A rubber band behind the calf of a walking suit pulls toward the knee with up to 120 N, and its lower end must be held on a soft leg. Take the centre of the band's seat as datum. The band is clamped there by a bar 45 mm wide and 15 mm long with two M3 screws, 18.8 mm to each side.

The leg offers two straps, both 25 mm wide and 2 mm thick and worn over 1 mm of knit: one slants across under the datum, the other circles the ankle about 50 mm further down. The calf's shape is known from the wearer's measures and differs for each. The part stays on the leggings in the wash, and must neither tip nor ride up. Five a year, each for another wearer.

Every wearer has another calf, so I print the part in nylon powder with its underside shaped to the leg over knit and strap. A milled block would need a new curved set-up each time.

The band pulls above the skin and so tries to tip the anchor. A saddle 26 by 54 mm and 3 mm thick is to be sewn to the upper strap through six holes. From it a 26 mm wide tongue reaches 62 mm down the leg and is to be sewn to the ankle strap through eight more. The second strap holds the tail, and both share the pull. If the upper seam took all 120 N, each of the six holes would see 20 N.

The upper strap climbs round the outside of the calf. On a plain rectangular saddle, the lowest of the three holes on that side would miss it by about 3 mm and the middle one would lie at its edge. That would leave four holes, at 30 N each, and a lopsided seam. So an ear 14 mm wide carries the saddle's outer side 18 mm further toward the knee, and the three holes there stand 18 mm higher than the inner three. The tongue's four rows of holes stand 5 mm apart, centred 50 mm below the datum, so the top one is 42.5 mm down and all eight holes meet the ankle strap. With rows 7 mm apart and centred 45 mm down, the top two holes would lie about 3 mm above it.

A rib 10 mm wide stiffens the tongue. The pedestal under the band is 22 by 46 mm and carries the whole clamp bar. Its two holes, 4 mm across and 7 deep, take M3 heat-set inserts, because the band is taken off and reset.

The model, in CadQuery:

```python
"""Calf anchor."""

import math
import cadquery as cq

RIGHT, LEFT = -1, 1  # the wearer walks toward +x
HIP_Y = 90  # spacing of the hips
THIGH, SHANK, ANKLE_H = 400, 410, 88
SWING = {RIGHT: 12, LEFT: -6.5}  # thigh ahead of the plumb line
SPREAD = 5
KNEE_BEND = -5
FOOT_LIFT = KNEE_BEND - SWING[LEFT]
HIP_Z = ANKLE_H + THIGH * math.cos(math.radians(SWING[LEFT])) + SHANK * math.cos(math.radians(FOOT_LIFT))
SEAT_ROWS = [(900, -106, 120, 122), (930, -98, 117, 133), (960, -85, 113, 140)]
LEG_ROWS = [
    (120, -148, -68, 34), (165, -128, -46, 34), (205, -115, -30, 35), (245, -103, -9, 40), (290, -90, 17, 47),
    (340, -70, 49, 54), (385, -47, 76, 56), (435, -21, 107, 55), (480, -3, 139, 56), (520, 7, 156, 58),
    (565, 1, 152, 61), (630, -30, 143, 70), (675, -45, 139, 76), (720, -56, 136, 81), (790, -76, 130, 87),
    (850, -100, 122, 98), *SEAT_ROWS,
]
SEAT_MIDDLE = {850: 82, 900: 50, 930: 30, 960: 10}  # above the crotch the legs run together
SIDE_SEAM_X = 15
KNIT_T, TAPE_T, LEG_STRAP_T = 1, 1, 2
PAD_T = 5
INSERT_L = 5
KNEE_STOP_SPOT = (603, -154)
STOP_PAD_SLOPE = 22
STOP_PAD_TOP = KNIT_T + TAPE_T + PAD_T / math.cos(math.radians(STOP_PAD_SLOPE))
FERRULE_NOSE = 16
FERRULE_X = -4
FERRULE_Z = 7
CLAMP_W, CLAMP_PITCH = 45, 37.6
ANCHOR_L, SADDLE_W, SADDLE_T, STITCH_D = 22, 54, 3, 1.8
SADDLE_REACH, SADDLE_TONGUE_W = -62, 26  # the anchor's tongue reaches a second strap
EAR_RISE, EAR_W = 18, 14  # the upper strap climbs round the outside of the calf, and the saddle follows it there
TONGUE_SEAM_X = -50  # middle of the ankle strap
DEPTH = 35  # deep enough to reach into the leg everywhere


def oval(z, back, front, half, y=0.0, widest=None):
    """A section of a limb: two half ellipses that meet at its widest line."""
    widest = (back + front) / 2 if widest is None else widest
    turns = [math.radians(a) for a in range(15, 360, 30)]
    points = [
        cq.Vector(widest + math.cos(a) * (front - widest if math.cos(a) > 0 else widest - back), y + half * math.sin(a), z)
        for a in turns
    ]
    edge = cq.Edge.makeSpline(points, periodic=True, parameters=list(range(len(points) + 1)))
    return cq.Wire.assembleEdges([edge])


def leg_y(z):
    return RIGHT * SEAT_MIDDLE.get(z, HIP_Y + (HIP_Z - z) * math.tan(math.radians(SPREAD)))


def leg_form(grow):
    """The right leg from the ankle to the waist, under so many millimetres of cloth."""
    sections = [
        oval(z, back - grow, front + grow, half + grow, leg_y(z), SIDE_SEAM_X if z > 780 else None)
        for z, back, front, half in LEG_ROWS
    ]
    return cq.Solid.makeLoft(sections)


def heading(bearing):
    return cq.Vector(math.cos(math.radians(bearing)), math.sin(math.radians(bearing)), 0)


def on_thigh(z, bearing, grow=KNIT_T):
    """A place on the cloth: x down the leg, z out of it."""
    _, back, front, _ = min(LEG_ROWS, key=lambda row: abs(row[0] - z))
    form = leg_form(grow)
    start = cq.Vector((back + front) / 2, leg_y(z), z)
    ray = heading(bearing)
    inside = cq.Edge.makeLine(start, start + ray * 300).intersect(form)
    point = max((v.Center() for v in inside.Vertices()), key=lambda p: p.dot(ray))
    normal = cq.Workplane(obj=form).faces("not %PLANE").val().normalAt(point)
    swing, spread = math.radians(SWING[RIGHT]), math.radians(SPREAD)
    down = cq.Vector(math.sin(swing), -math.cos(swing) * math.sin(spread), -math.cos(swing) * math.cos(spread))
    return cq.Plane(point, down - normal * down.dot(normal), normal)


def band_line(origin, mouth, bearing):
    """The seat of a band on its anchor: x toward the rope's mouth, z away from the leg."""
    along = (mouth - cq.Vector(origin)).normalized()
    out = heading(bearing)
    return cq.Plane(origin, along, out - along * out.dot(along))


def slab(length, width, radius, x=0.0, y=0.0):
    """A block with rounded corners, from the seat down into the leg."""
    return cq.Workplane(origin=(x, y, 0)).rect(length, width).extrude(-DEPTH).edges("|Z").fillet(radius)


KNEE_STOP = on_thigh(*KNEE_STOP_SPOT, STOP_PAD_TOP)
ROPE_MOUTH = KNEE_STOP.toWorldCoords((FERRULE_X + FERRULE_NOSE, 0, FERRULE_Z))
ANCHOR = band_line((-88, -160, 328), ROPE_MOUTH, -158)
under = KNIT_T + LEG_STRAP_T

to_anchor = cq.Location(ANCHOR).inverse
leg = leg_form(under).moved(to_anchor)
skin = leg_form(under + SADDLE_T).moved(to_anchor)

part = slab(ANCHOR_L + 4, SADDLE_W, 4)
part = part.union(slab(abs(SADDLE_REACH), SADDLE_TONGUE_W, 6, x=SADDLE_REACH / 2))

# ear on the outer side
ear_l = ANCHOR_L / 2 + 2 + EAR_RISE
part = part.union(slab(ear_l, EAR_W, 4, x=ear_l / 2, y=(EAR_W - SADDLE_W) / 2))

for side, rise in ((1, 0), (-1, EAR_RISE)):  # inner and outer holes
    part = part.cut(
        cq.Workplane(origin=(rise, side * (SADDLE_W - 5) / 2, 0))
        .pushPoints([(-7, 0), (0, 0), (7, 0)])
        .circle(STITCH_D / 2)
        .extrude(-DEPTH)
    )
part = part.cut(
    cq.Workplane(origin=(TONGUE_SEAM_X, 0, 0))
    .rarray(5, SADDLE_TONGUE_W - 8, 4, 2)
    .circle(STITCH_D / 2)
    .extrude(-DEPTH)
)
part = part.intersect(skin)

part = part.union(slab(ANCHOR_L, CLAMP_W + 1, 3))

# rib along the tongue
rib = (
    cq.Workplane("XZ")
    .polyline([(0, -1), (SADDLE_REACH * 0.9, -7), (SADDLE_REACH * 0.9, -DEPTH), (0, -DEPTH)])
    .close()
    .extrude(5, both=True)
)
part = part.union(rib).cut(leg)

# M3 inserts
inserts = (
    cq.Workplane()
    .pushPoints([(0, -CLAMP_PITCH / 2), (0, CLAMP_PITCH / 2)])
    .circle(2)
    .extrude(-(INSERT_L + 2))
)
result = part.cut(inserts)
```
